- Joins a thin steel rotor cup to its shaft, so that the cup runs true at up to 10,000 rpm.
- Datum: z along the shaft. The cup's floor lies at z = 1 to 1.6 and has a 6 mm hole in its centre; vents begin 7.5 mm from the axis.
- Shaft: hardened steel, 2.995 in diameter, its lower end at z = 0.
- A spring, 3.9 across, pushes down on the part's top face at z = 3 with 1.8 N.
- A fixed tube, 9 across, starts at z = 3.5. Below, there is room down to z = -1.
- Rotor weight 0.3 N, imbalance 0.2 N. The drive torque goes from magnet to cup to blades, not through here.
- Yearly need: 20,000.

A floor 0.6 mm thick is too short to hold a shaft square, so the bush gives it a bore 3 mm long, as much as the shaft's diameter. The bore is 2.97, 0.025 under the shaft, for a press fit.

I turn it from C260 brass, which is ductile enough to be spread cold. A shoulder of 8 mm lies on the cup's floor, and a 6 mm neck fits the hole. Neck, shoulder and bore are cut in one chucking, since any error between them would show as wobble of the cup.

The neck is then staked: its end is spread to a rim 7 across and 0.5 thick under the floor, which clamps the sheet against the shoulder. This needs no heat or glue and stays well inside the vents. The top face ends at z = 3 as the spring's seat, 0.5 clear of the fixed tube.

The part in CadQuery (millimetres):

```python
"""Bush."""

import cadquery as cq

YOKE_Z = 1
YOKE_T = 0.6
YOKE_HOLE = 6
BUSH_D, BUSH_H, BUSH_BORE = 8, 3, 2.97
STAKE_D, STAKE_H, STAKE_CORE = 7, 0.5, 4.8
staked = True

top = cq.Workplane("XY", origin=(0, 0, BUSH_H))
bush = top.circle(BUSH_D / 2).extrude(-(BUSH_H - YOKE_Z - YOKE_T))
bush = bush.union(top.circle(YOKE_HOLE / 2).extrude(-(BUSH_H - YOKE_Z)))
bush = bush.union(
    cq.Workplane("XY").circle((STAKE_CORE if staked else YOKE_HOLE) / 2).extrude(YOKE_Z)
)
if staked:
    bush = bush.union(
        cq.Workplane("XY", origin=(0, 0, YOKE_Z)).circle(STAKE_D / 2).extrude(-STAKE_H)
    )

result = bush.faces(">Z").workplane().hole(BUSH_BORE)
```
